A toy dragon's two horns end in points of a contrasting colour. Design that end piece.

- The horn ends in a flat round face, 7.6 mm across.
- In its centre is a socket for a 3.6 mm pin, 2.2 mm deep, with flats that grip.
- A child of eight pushes the piece in by hand, without glue.
- Children handle it, so the end must not be sharp.
- One piece must fit either horn.
- 100,000 are needed a year.

A body of revolution fits left and right horns alike and needs no alignment. It is moulded in ABS, in its own colour, so nothing is painted.

The base matches the horn's 7.6 mm face. From there a curved cone rises 7 mm and ends in a flat 0.8 mm across instead of a point. A 3.6 mm pin, 2 mm long with a chamfered end, stops just short of the socket's floor, so the two faces close fully.

A core hole about 1.7 mm across runs up through the pin to 4 mm above the base. It takes out the thick middle, which would otherwise sink as it cools, and leaves a wall of nearly 1 mm in the pin.

The part in OpenSCAD (millimetres):

```openscad
// Horn tip.

$fn = 96;

DRAFT = 0.7;
SHALLOW = 3;  // faces to this depth need no draft
LEAD = 0.3;  // lead-in chamfer
PEG = 3;
HORN_TIP = 7;
r = 3.8;  // radius at the foot of the tip
ARC_STEPS = 48;

// A solid of revolution about z through (radius, z) points, closed to the axis.
module revolved(profile) {
    rotate_extrude()
        polygon(concat(
            [[0, profile[0][1]]],
            profile,
            [[0, profile[len(profile) - 1][1]]]
        ));
}

function taper(z0, z1, draft = DRAFT) =
    abs(z1 - z0) > SHALLOW ? abs(z1 - z0) * tan(draft) : 0;

// The centre of the circle through three points.
function arc_centre(a, b, c) =
    let (p = b - a, q = c - a, d = 2 * (p[0] * q[1] - p[1] * q[0]))
    a + [q[1] * (p * p) - p[1] * (q * q), p[0] * (q * q) - q[0] * (p * p)] / d;

// Points of the arc from a through b to c.
function arc(a, b, c, steps = ARC_STEPS) =
    let (
        m = arc_centre(a, b, c),
        radius = norm(a - m),
        from = atan2(a[1] - m[1], a[0] - m[0]),
        to = atan2(c[1] - m[1], c[0] - m[0])
    )
    concat(
        [a],
        [for (i = [1 : steps - 1])
            let (t = from + (to - from) * i / steps)
            m + radius * [cos(t), sin(t)]],
        [c]
    );

// A round post that is d across at its tip and thickens toward its root.
module post(d, tip, root, draft = DRAFT) {
    revolved([[d / 2, tip], [d / 2 + taper(tip, root, draft), root]]);
}

// A pin with a lead-in at its tip.
module peg(d, root, tip) {
    revolved([
        [d / 2, root],
        [d / 2, tip - sign(tip - root) * LEAD],
        [d / 2 - LEAD, tip]
    ]);
}

difference() {
    union() {
        revolved(arc([r, 0], [r * 0.7, HORN_TIP * 0.52], [0.4, HORN_TIP]));
        peg(PEG + 0.6, 0.2, -2);
    }
    post(1.6, HORN_TIP - 3, -2.1);
}
```
